Under a patrol robot's lift, a gearmotor hangs below a steel shelf and turns a lead screw through a coupling. Four of these parts hold the motor's plate at its distance from the shelf.

- Datum: the shelf's underside, on the screw's axis.
- Screws: four M6 × 60, on a 28 mm radius at 45° to the sides. They pass from below through the 4 mm plate, this part and the 3 mm shelf into a threaded block, and need 9 mm of thread there.
- The lead screw ends 20 mm below the datum, and its lock nut reaches 6.2 mm below.
- The motor shaft stands 16 mm above the plate. The shafts must not touch.
- The coupling is 20 mm across and 26 mm long. A hex key must reach its set screws from the side.
- Clamp load: up to 8 kN a screw. Motor torque: 0.18 N m.
- 400 a year.

The length comes first. The two shaft ends take 20 + 16 = 36 mm, and I leave 2 mm between them, so the part is 38 mm long. The coupling and lock nut take 32.2 mm of that and also fit. The screw then has 60 − 45 = 15 mm of thread in the block.

I turn it from 16 mm bright aluminium bar, which needs no cut on its outside. The bore is 6.6 mm, clear of the M6 screw. Inside the end chamfers 142 mm² of face remains, so 8 kN presses it with 56 N/mm², far below the yield of 6061-T6. Neighbouring spacers stand 39.6 mm apart, which leaves a gap of 23.6 mm for the key. Both ends are faced square, because four equal lengths keep the motor in line with the screw. The outer edges have 0.5 mm chamfers.

The model, in build123d:

```python
"""Spacer, about its own axis. It stands on the motor's plate at z = 0; the shelf's underside is at z = 38."""

import math
from build123d import *

POST_D = 16
SPACER_L = 38
PITCH = {3: 0.5, 4: 0.7, 5: 0.8, 6: 1, 8: 1.25}
CLEAR = {3: 3.4, 4: 4.5, 5: 5.5, 6: 6.6}
DOWN = (Align.CENTER, Align.CENTER, Align.MAX)
CUT = Mode.SUBTRACT


def sin(degrees):
    return math.sin(math.radians(degrees))


def cos(degrees):
    return math.cos(math.radians(degrees))


def outline(points):
    """A face through corners (x, y) or (x, y, radius)."""
    corners, ends, edges = [Vector(*p[:2]) for p in points], [], []
    for k, (here, point) in enumerate(zip(corners, points)):
        if len(point) == 2:
            ends.append((here, here))
            edges.append(None)
            continue
        back, on = (corners[k - 1] - here).normalized(), (corners[(k + 1) % len(corners)] - here).normalized()
        half = back.get_angle(on) / 2
        reach = point[2] * cos(half) / sin(half)
        ends.append((here + back * reach, here + on * reach))
        edges.append(Edge.make_three_point_arc(ends[-1][0], here + (back + on).normalized() * point[2] * (1 / sin(half) - 1), ends[-1][1]))
    chain = [e for k, bend in enumerate(edges) for e in (Edge.make_line(ends[k - 1][1], ends[k][0]), bend) if e]
    face = Face(Wire(chain))
    return face if face.normal_at().Z > 0 else -face


def turned(*profile, mode=Mode.ADD):
    revolve(Plane.XZ * outline(profile), Axis.Z, mode=mode)


def bores(places, d, depth, clear=1):
    """Holes that go in at each place, against its z."""
    with Locations(*[p * Pos(0, 0, clear) for p in places]):
        Cylinder(d / 2, depth + clear, align=DOWN, mode=CUT)


def tapped(places, d, depth):
    """Blind threads, with the core hole three pitches deeper."""
    bores(places, d, depth)
    bores(places, d - PITCH[d], depth + 3 * PITCH[d])


def pillar(d, length, top=None, bottom=None, bore=0):
    """A turned post with chamfered ends; top and bottom: (thread, depth)."""
    turned((bore / 2, 0), (d / 2 - 0.5, 0), (d / 2, 0.5), (d / 2, length - 0.5), (d / 2 - 0.5, length), (bore / 2, length))
    for end, place in ((top, Pos(0, 0, length)), (bottom, Rot(180, 0, 0))):
        if end:
            tapped([place], *end)


with BuildPart() as spacer:
    pillar(POST_D, SPACER_L, bore=CLEAR[6])

result = spacer.part
```
